A touch screen, 10 mm thick, lies on foam in a shallow metal tray, and this part holds down its lower edge. Datum is the middle of the tray's back face (mm). The tray's lower edge is 114 below the datum; the screen's is at 111, and its front face stands 18 in front of the tray's back. Its outer 12 mm are bezel, which may be covered; the glass may not. The tray has M4 threads 74 below the datum, 34 to each side. Two screw heads, 5.7 in diameter, stand on its back at 64 below and 39 to each side, and the part is to be set square against them. A person who grabs the screen may pull 50 N forward on this edge. It is in sight and in reach of hands. Fifty a year.

The clamp has to reach from the tray's back round its edge and onto the screen's face, which is a strip with two folds. I cut it from 1.5 mm aluminium 5052-H32, which folds without cracking, and tumble it, since hands touch it.

The back leg ends 67 mm below the datum, where it just meets the two screw heads, so the part lines up before its M4 screws are tightened. The web passes 1 mm outside the tray's edge. The front lip is 10 mm long and covers 6 mm of the screen: half of the bezel, and none of the glass.

At 90 mm wide it spans both screws and both heads. A pull of 50 N at the lip's tip bends it with 0.5 N m, or 15 MPa, and presses the back leg against the tray instead of prying it off. The lip is folded first, while the blank is still flat enough for the tool.

The model, in CadQuery:

```python
"""Foot clamp. The origin is the middle of the tray's back face; x points down to the tray's lower edge, and z forward to the glass."""

import cadquery as cq

HOLDER = (180, 228)
HOLDER_DEPTH = 18
CLAMP_T = 1.5
CLAMP_LIP = 10
CLAMP_EDGE = 7
FOOT_CLAMP_W = 90
FOOT_CLAMP_SCREW = (34, -74)
CLEAR = {3: 3.4, 4: 4.5, 5: 5.5, 6: 6.6, 8: 9}

edge = HOLDER[1] / 2
screw = -FOOT_CLAMP_SCREW[1]
screws = [FOOT_CLAMP_SCREW[0], -FOOT_CLAMP_SCREW[0]]
width = FOOT_CLAMP_W

web = edge + 1
# the section of the folded sheet: inner radius t, outer radius 2 t
clamp = (
    cq.Workplane("XZ", origin=(0, width / 2, 0))
    .moveTo(web - CLAMP_LIP, HOLDER_DEPTH)
    .lineTo(web - CLAMP_T, HOLDER_DEPTH)
    .tangentArcPoint((CLAMP_T, -CLAMP_T))
    .lineTo(web, CLAMP_T)
    .tangentArcPoint((-CLAMP_T, -CLAMP_T))
    .lineTo(screw - CLAMP_EDGE, 0)
    .lineTo(screw - CLAMP_EDGE, -CLAMP_T)
    .lineTo(web - CLAMP_T, -CLAMP_T)
    .tangentArcPoint((2 * CLAMP_T, 2 * CLAMP_T))
    .lineTo(web + CLAMP_T, HOLDER_DEPTH - CLAMP_T)
    .tangentArcPoint((-2 * CLAMP_T, 2 * CLAMP_T))
    .lineTo(web - CLAMP_LIP, HOLDER_DEPTH + CLAMP_T)
    .close()
    .extrude(width)
)

result = (
    clamp.copyWorkplane(cq.Workplane("XY"))
    .pushPoints([(screw, y) for y in screws])
    .hole(CLEAR[4])
)
```
